A delta robot's upper arm starts at this hub, which joins a steel output flange to an aluminium arm tube and passes up to 190 N m while swinging at 600°/s. Taking the shoulder axis and the arm's middle plane as datums, the flange's face lies 40 mm from that plane and has six M6 threads on a 42 mm circle, a 5 mm dowel hole on the same circle and a 25 mm centring bore 4 deep; a fixed cover stands 35 mm from the plane, with a 90 mm window round the axis. The tube, 56 outside and 52 inside, starts 64 mm out from the axis at a right angle to it. On the side away from the flange, a plastic cap with an O-ring plugs a 55 mm bore round the axis, 7 deep, and an M4 x 8 button screw goes in 39 mm out along the tube. Low weight counts, and 120 are made a year.

Weight at a fast joint costs motor torque, so the hub is 6061, hollowed from both directions. The shoulder end is milled, then sleeve and spigot are turned, and the piece is anodised.

The body is 64 wide, 32 each side of the middle plane, and so clears the cover by 3 mm. Only a 64 mm round boss goes on through the window to the flange, with a 3 mm pilot for its bore. A 55 mm pocket from the outer side leaves a 22 mm wall for the six screws, whose heads are reached from outside. At 190 N m each screw position carries 190/0.021/6 = 1.5 kN; the dowel sets the angle.

The tube is bonded over a spigot 51.8 across and 40 long, which leaves 0.1 all round for adhesive. A 44 mm hollow lightens the spigot. A cone blends the wide shoulder end into the 62 mm sleeve.

The model, in build123d:

```python
"""Arm hub."""

import math
from collections import namedtuple
from build123d import *

Y = Vector(0, 1, 0)
UP = (Align.CENTER, Align.CENTER, Align.MIN)
PITCH = {3: 0.5, 4: 0.7, 5: 0.8, 6: 1, 8: 1.25, 16: 2, 20: 2.5}  # ISO metric coarse
CLEAR = {3: 3.4, 4: 4.5, 5: 5.5, 6: 6.6, 8: 9, 16: 17.5}  # ISO 273 medium
DRILL_POINT = 118
REAM_STOCK = 0.2
PILOT_PLAY = 0.04
RIVET_NUT_HEAD = 0.5
Hole = namedtuple("Hole", "kind at way d depth through")


def sin(degrees):
    return math.sin(math.radians(degrees))


def cos(degrees):
    return math.cos(math.radians(degrees))


def tan(degrees):
    return math.tan(math.radians(degrees))


def polar(radius, angle, centre=(0, 0)):
    return centre[0] + radius * cos(angle), centre[1] + radius * sin(angle)


def drilled(at, way, d, depth, through=True):
    return Hole("drill", Vector(at), Vector(way), d, depth, through)


def tapped(at, way, d, depth, through=False):
    return Hole("tap", Vector(at), Vector(way), d, depth, through)


def reamed(at, way, d, depth, through=False):
    return Hole("ream", Vector(at), Vector(way), d, depth, through)


def pilot(hole):
    """Diameter and depth of the drill that makes the hole, or goes ahead of its tap or reamer."""
    if hole.kind == "tap":
        return round(hole.d - PITCH[hole.d] + 0.01, 1), hole.depth + (0 if hole.through else 3 * PITCH[hole.d])
    if hole.kind == "ream":
        return hole.d - REAM_STOCK, hole.depth + (0 if hole.through else 0.6)
    return CLEAR[hole.d] if hole.kind == "sink" else hole.d, hole.depth


def cut_holes(holes):
    """Hole feature: takes the listed holes out of the part that is being built."""
    cutters = []
    for hole in holes:
        d, depth = pilot(hole)
        if hole.kind == "sink":
            outline = [(1.12 * hole.d, 0), (d / 2, 1.12 * hole.d - d / 2), (d / 2, depth), (0, depth)]
        elif hole.kind == "nest":
            outline = [(d / 2 + RIVET_NUT_HEAD, 0), (d / 2, RIVET_NUT_HEAD), (d / 2, depth), (0, depth + d / 2 / tan(DRILL_POINT / 2))]
        elif hole.through or hole.kind == "flat":
            outline = [(hole.d / 2, 0), (hole.d / 2, depth), (0, depth)]
        else:
            step = [(hole.d / 2, hole.depth), (d / 2, hole.depth)] if d < hole.d else []
            outline = [(hole.d / 2, 0), *step, (d / 2, depth), (0, depth + d / 2 / tan(DRILL_POINT / 2))]
        face = Face(Wire.make_polygon([(0, 0, 0), *[(r, 0, z) for r, z in outline]]))
        cutters.append(Plane(hole.at, z_dir=hole.way) * Solid.revolve(face, 360, Axis.Z))
    add(cutters, mode=Mode.SUBTRACT)


def half_section(profile):
    """Half section of a turned piece. Each corner is (diameter, z), (diameter, z, chamfer), or (diameter, z, 0, radius) where an arc leads to it."""
    corners = [Vector(p[0] / 2, p[1]) for p in profile]
    points = []
    for k, (corner, given) in enumerate(zip(corners, profile)):
        if len(given) == 3:
            points += [(corner + (corners[(k + step) % len(corners)] - corner).normalized() * given[2], None) for step in (-1, 1)]
        else:
            points.append((corner, given[3] if len(given) > 3 else None))
    with BuildSketch(Plane.XZ) as section:
        with BuildLine():
            for (start, _), (end, radius) in zip(points, points[1:] + points[:1]):
                RadiusArc(start, end, radius) if radius else Line(start, end)
        make_face()
    return section.sketch


LEAD_IN = 0.5
FLANGE_Z = 40
FLANGE_PCD = 42
FLANGE_PILOT = 25
FLANGE_SCREW_ANGLES, FLANGE_DOWEL_ANGLE = range(0, 360, 60), 90
HUB_D, HUB_W, SLEEVE_END, SPIGOT_END = 66, 62, 64, 104
ARM_TUBE_D = 56
ARM_TUBE_WALL = 2
SPIGOT_D = ARM_TUBE_D - 2 * ARM_TUBE_WALL - 0.2  # bonded
HUB_POCKET, HUB_WALL, HUB_HOLLOW, HUB_HOLLOW_FLOOR = 55, 22, 44, 46
HUB_PILOT_H = 3
HUB_TURNED = [(0, -HUB_D), (2 * HUB_D, -HUB_D), (2 * HUB_D, HUB_D / 2 - 2), (HUB_W + 30, HUB_D / 2 - 2), (HUB_W, HUB_D / 2 + 13), (HUB_W, SLEEVE_END, 1), (SPIGOT_D, SLEEVE_END), (SPIGOT_D, SPIGOT_END, 1),
              (HUB_HOLLOW, SPIGOT_END), (HUB_HOLLOW, HUB_HOLLOW_FLOOR), (0, HUB_HOLLOW_FLOOR)]
HUB_SCREWS = [polar(FLANGE_PCD / 2, a) for a in FLANGE_SCREW_ANGLES]  # (z, x); z runs along the tube
HUB_DOWEL = polar(FLANGE_PCD / 2, FLANGE_DOWEL_ANGLE)
HUB_HOLES = [*[drilled((x, FLANGE_Z, z), -Y, CLEAR[6], HUB_WALL) for z, x in HUB_SCREWS], reamed((HUB_DOWEL[1], FLANGE_Z, HUB_DOWEL[0]), -Y, 5, 9)]
HUB_SIDE_SCREW = tapped((0, -HUB_W / 2 - 1, 39), Y, 4, 9)


def hub_outline():
    """The hub as it is milled, seen along the shoulder axis: u along the tube."""
    with BuildSketch(Plane.ZX) as outline:
        Circle(HUB_D / 2)
        Rectangle(SPIGOT_END + 1, HUB_D, align=(Align.MIN, Align.CENTER))
    return outline.sketch


with BuildPart() as hub:
    extrude(hub_outline(), amount=HUB_W / 2 + 1, both=True)
    with BuildSketch(Plane.ZX):
        Circle(HUB_D / 2 - 1)
    extrude(amount=FLANGE_Z)
    with BuildSketch(Plane.ZX):
        Circle((FLANGE_PILOT - PILOT_PLAY) / 2)
    extrude(amount=FLANGE_Z + HUB_PILOT_H)
    revolve(half_section(HUB_TURNED), axis=Axis.Z, mode=Mode.INTERSECT)
    with BuildSketch(Plane.ZX.offset(FLANGE_Z - HUB_WALL)):
        Circle(HUB_POCKET / 2)
    extrude(amount=-HUB_W, mode=Mode.SUBTRACT)
    with Locations(Plane.ZX.offset(-HUB_W / 2 - 1)):
        Cone(HUB_POCKET / 2 + LEAD_IN, HUB_POCKET / 2, LEAD_IN, align=UP, mode=Mode.SUBTRACT)
    cut_holes([*HUB_HOLES, HUB_SIDE_SCREW])

result = hub.part
```
